- Locks a gym seat's carriage in a toothed rack; a hand lever frees it.
- Datum: its pivot, a 25 mm steel tube that turns with it.
- Rack to the right: 20 mm pitch, 10 mm deep right-angled teeth. The bearing flank is 57 mm right of and 57 mm below the datum, and faces it squarely.
- A compression spring, 23 mm outside and 16 mm inside, pushes down 28 mm left of and 14 mm above the datum.
- The lever, a 15 mm steel rod, is welded to one face.
- A 150 kg sitter puts 1.42 kN down along the rack.
- The load must not push it out of the tooth.
- 300 a year.

The flank faces the pivot at 45°, so the sitter's load runs straight up the pawl as pure thrust: 1.42 kN / sin 45° = 2.0 kN. Its end is an arc about the pivot with a radius of 80.5 mm, 0.1 mm short of the flank. Pressed home, it has no slope that could turn it out, and it swings free without first lifting the seat.

I cut it from 10 mm S355 plate by laser. An 80.5 mm arc, 10 mm wide, on a flat flank sees a contact pressure of about 300 MPa, which is why I don't use a milder steel. The arm tapers from 36 mm at the pivot to 13.8 mm at the tip, with rounded corners that clear the tooth's root.

Opposite the arm, a flat shoulder carries the spring, and a 7 mm nub inside the coil keeps it in place. The 25.4 mm hole leaves room to weld in the pivot tube.

The part in CadQuery (millimetres):

```python
"""Pawl."""

from math import sqrt
import cadquery as cq

WELD_FIT, SLIP, END_PLAY = 0.4, 0.5, 1.5  # room for what is welded in, put between cut or welded faces, and turns there
SPINDLE = (18, 12.4)  # tube that an M12 bolt clamps, so that what is on it turns freely
SIDE_GAP = 132
PAWL_T, PAWL_REACH, PAWL_SEAT, PIVOT_TUBE = 10, 57, (-28, 14), (25, SPINDLE[0] + SLIP, SIDE_GAP - END_PLAY)
SPRING_D = 23


def rounded(*corners, t):
    """A flat piece on z = 0, its outline a polygon from corners (x, y) or (x, y, radius)."""
    body = cq.Workplane("XY").polyline([corner[:2] for corner in corners]).close().extrude(t)
    for x, y, *radius in corners:
        if radius:
            body = body.edges(cq.selectors.NearestToPointSelector((x, y, t / 2))).fillet(radius[0])
    return body


(x, y), tip, edge = PAWL_SEAT, PAWL_REACH * sqrt(2), PAWL_SEAT[0] - SPRING_D / 2
arm = rounded((0, -18), (tip, -7, 2), (tip, 6.8, 3.5), (tip - 20, 6.8, 20), (0, 18), t=PAWL_T)
tail = rounded((0, y), (x + 5.5, y), (x + 3, y + 7, 1.5), (x - 3, y + 7, 1.5), (x - 5.5, y), (edge, y), (edge, -8, 10), (x + 2, -22, 5), (0, -18), t=PAWL_T)

result = (
    cq.Workplane("XY")
    .circle(21)
    .extrude(PAWL_T)
    .union(arm.rotate((0, 0, 0), (0, 0, 1), -45))
    .union(tail)
    .intersect(cq.Workplane("XY").circle(tip - 0.1).extrude(PAWL_T))  # its end is an arc about the pivot, just clear of the tooth that it drops into
    .cut(cq.Workplane("XY").circle((PIVOT_TUBE[0] + WELD_FIT) / 2).extrude(PAWL_T))
)
```
